Four of these keep a 300 kg rail shuttle from lifting off its track if a load snags; should only two of them hold, each takes 1.5 kN upward. The track's guide channel opens outward: from the car's centre line its back is at 360 mm and its lip ends at 385 mm, and it is 28 mm high and 4 mm thick. Above it, a 12 mm chassis bracket has its underside 44 mm over the floor, with two 9 mm holes at 402 and 426 mm. In normal running the part must touch nothing, with grit lying about; 240 a year.

The shape is an L: a body under the bracket and a toe under the lip. I laser-cut it from 15 mm S235, so the whole profile comes in one cut.

The toe lies from 11 to 21 mm over the floor. That leaves 3 mm under the lip. Below the toe the channel's lower flange takes 4 of the 11 mm, so grit has 7 mm. A loaded car sinks up to 0.8 mm, and a joint in the running strips can drop it 1 mm more, which leaves 5.2 mm. A deeper toe, with its underside at 7 mm, would leave grit only 3 mm, and 1.2 mm at the worst. The toe's tip stops 368 mm from the centre line, 4 mm short of the channel's inner face, and the body starts at 392 mm, 7 mm outside the lip.

If the lift acts right at the tip, the toe bends with 1,500 × 24 N mm on a section of 15 × 10 mm, which is 144 MPa, against a yield of 235 MPa.

Two M8 threads, 22 mm deep, go into the top edge. The 15 mm plate leaves 3.5 mm of wall on each side of them, and the screws can be reached from above.

The model, in build123d:

```python
"""Hook. It reaches under the lip of the guide channel, so that the car cannot lift off.

x points outward, and x = 0 is 414 mm from the car's centre line; y points up, and y = 0 is the floor.
"""

from build123d import *

GUIDE_Z = 8
GUIDE_HEAD = (32, 36)
HOOK_Y, HOOK_W, HOOK_T, HOOK_SCREW, HOOK_TAP, HOOK_TOE = 414, 44, 15, 12, 22, (368, 11, 21)  # toe: its tip, underside and top
GUIDE_BRACKET_Z = GUIDE_Z + GUIDE_HEAD[1]
BOTH = (-1, 1)


def paired(points):
    return [(s * x, y) for s in BOTH for x, y in points]


def cut_holes(plane, points, d, depth):
    """Holes from the plane into the piece. Threads are drawn at their major diameter."""
    with BuildSketch(plane) as holes:
        with Locations(*points):
            Circle(d / 2)
    extrude(holes.sketch, -depth, mode=Mode.SUBTRACT)


def outline(points, plane=Plane.XY):
    """A polygon; a third number rounds that corner."""
    with BuildSketch(plane) as shape:
        Polygon(*[p[:2] for p in points], align=None)
        for x, y, r in [p for p in points if len(p) > 2]:
            fillet(shape.vertices().sort_by_distance((x, y, 0))[0], r)
    return shape.sketch


half, (tip, z0, z1) = HOOK_W / 2, HOOK_TOE
with BuildPart() as hook:
    extrude(outline([(tip - HOOK_Y, z0, 2), (half, z0, 8), (half, GUIDE_BRACKET_Z), (-half, GUIDE_BRACKET_Z), (-half, z1, 3), (tip - HOOK_Y, z1, 2)]), HOOK_T / 2, both=True)
    cut_holes(Plane.XZ.offset(-GUIDE_BRACKET_Z), paired([(HOOK_SCREW, 0)]), 8, -HOOK_TAP)

result = hook.part
```
